- Task: the visible seat of a hospital wheelchair. It carries a foam pad 334 wide and 17 thick, and hides the metal frame from the sides.
- Datum: the frame's front edge, centre line and top face (mm).
- The frame is 250 x 275. Threads for M5 screws: 110 out, at 17, 137 and 259 back. A boss 60 wide, from 77 to 181 back, stands 8 above the frame, and the pad lies flat over it.
- A sensor lead comes up 194 back, on the centre line.
- The backrest's wings stand 200 to 216 out. Their front edge runs from 196 back, at 67 below the datum, to 220 back at the datum's height.
- Load: 1,080 N, also on the front edge, 59 ahead of the frame.
- Wiped daily with disinfectant. 60 a year.

Sixty seats a year do not pay for a mould, so the shell is a flat ABS blank bent hot along straight lines. Every bend has an inside radius of 8 mm, equal to the sheet.

The front edge sets the thickness. 1,080 N x 59 mm = 64 N m on 340 mm of flat sheet, 8 mm thick, gives 18 MPa, less than half of what ABS bears.

On each side the sheet first rises by 35 degrees into a bead beside the pad, then turns down into a skirt. The skirts grow from almost nothing at the front to about 70 mm at the rear and stop just ahead of the backrest's wings. The seat comes out 418 mm wide.

A 62 x 106 mm window lets the frame's boss come up flush with the sheet. The six countersunk screw heads lie 1 mm under the surface, so neither pad nor sensor feels them. An 8 mm hole passes the lead.

The model, in CadQuery:

```python
"""Seat shell. x is the rider's left, y the rear, z up; the origin lies on the frame's top face and centre line, 255 mm behind its front edge."""

import math
import cadquery as cq

POST_HEAD = (-166, -86, 633, 644)
SEAT_T = 8
SEAT_FRONT = -317
SEAT_REAR = 40
SEAT_FLAT = 170
BEAD_ANGLE = 35
BEAD_RISE = 11.5
SKIRT_END = -50
SKIRT_TIP = (70, -62)
FRAME_SINK = 1
FRAME_SCREWS = [(x, y) for x in (-110, 110) for y in (-238, -118, 4)]
MAT_LEAD = (0, -61)
CLEAR = {3: 3.4, 4: 4.5, 5: 5.5, 6: 6.6, 8: 9}  # ISO 273 medium


def polar(centre, r, angle):
    """The point at distance r from centre, angle in degrees from +x."""
    a = math.radians(angle)
    return centre[0] + r * math.cos(a), centre[1] + r * math.sin(a)


# Bend centres in the cross-section (x, z); both bends have inner radius r
r = SEAT_T
R = r + SEAT_T
lower = (SEAT_FLAT, R)
upper = polar(polar(lower, R + r, BEAD_ANGLE - 90), BEAD_RISE, BEAD_ANGLE)

# Half of the seat's cross-section: flat, raised bead, and the bend down to the skirt
half = (
    cq.Workplane("XZ", origin=(0, SKIRT_END, 0))
    .moveTo(0, 0)
    .lineTo(SEAT_FLAT, 0)
    .threePointArc(polar(lower, R, BEAD_ANGLE / 2 - 90), polar(lower, R, BEAD_ANGLE - 90))
    .lineTo(*polar(upper, r, 90 + BEAD_ANGLE))
    .threePointArc(polar(upper, r, (90 + BEAD_ANGLE) / 2), polar(upper, r, 0))
    .lineTo(*polar(upper, R, 0))
    .threePointArc(polar(upper, R, (90 + BEAD_ANGLE) / 2), polar(upper, R, 90 + BEAD_ANGLE))
    .lineTo(*polar(lower, r, BEAD_ANGLE - 90))
    .threePointArc(polar(lower, r, BEAD_ANGLE / 2 - 90), (SEAT_FLAT, SEAT_T))
    .lineTo(0, SEAT_T)
    .close()
    .extrude(SKIRT_END - SEAT_FRONT)
)

# Skirt, hanging from the outer bend
top = upper[1]
skirt = (
    cq.Workplane("YZ", origin=(upper[0] + r, 0, 0))
    .polyline([
        (SEAT_FRONT, top),
        (SEAT_FRONT, top - 3),
        (SKIRT_TIP[1] - 10, top - SKIRT_TIP[0]),
        (SKIRT_TIP[1], top - SKIRT_TIP[0]),
        (SKIRT_END, top - 2),
        (SKIRT_END, top),
    ])
    .close()
    .extrude(SEAT_T)
    .edges("|X").edges("<Z").fillet(4)
)

# Flat rear of the seat, behind the skirts
rear = (
    cq.Workplane("XY")
    .box(2 * (SEAT_FLAT - 2), SEAT_REAR - SKIRT_END, SEAT_T, centered=(True, False, False))
    .translate((0, SKIRT_END, 0))
    .edges("|Z and >Y").fillet(20)
)

shell = (
    half.union(skirt)
    .mirror("YZ", union=True)
    .union(rear)
    .edges("|Z")
    .edges(cq.selectors.BoxSelector((-SEAT_FLAT, SKIRT_END - 1, -1), (SEAT_FLAT, SKIRT_END + 1, SEAT_T + 1)))
    .fillet(1.5)
)

# Opening for the post head
y0, y1 = POST_HEAD[0] - 13, POST_HEAD[1] + 13
opening = (
    cq.Workplane("XY", origin=(0, (y0 + y1) / 2, SEAT_T / 2))
    .box(62, y1 - y0, 2 * SEAT_T)
    .edges("|Z").fillet(9)
)
shell = shell.cut(opening)

# Frame screws, countersunk for ISO 10642 heads that lie FRAME_SINK under the face, and the mat's lead
shell = (
    shell.copyWorkplane(cq.Workplane("XY", origin=(0, 0, SEAT_T)))
    .pushPoints(FRAME_SCREWS)
    .cskHole(CLEAR[5], 2 * (1.12 * 5 + 0.1 + FRAME_SINK), 90)
    .pushPoints([MAT_LEAD])
    .hole(8)
)

result = shell
```
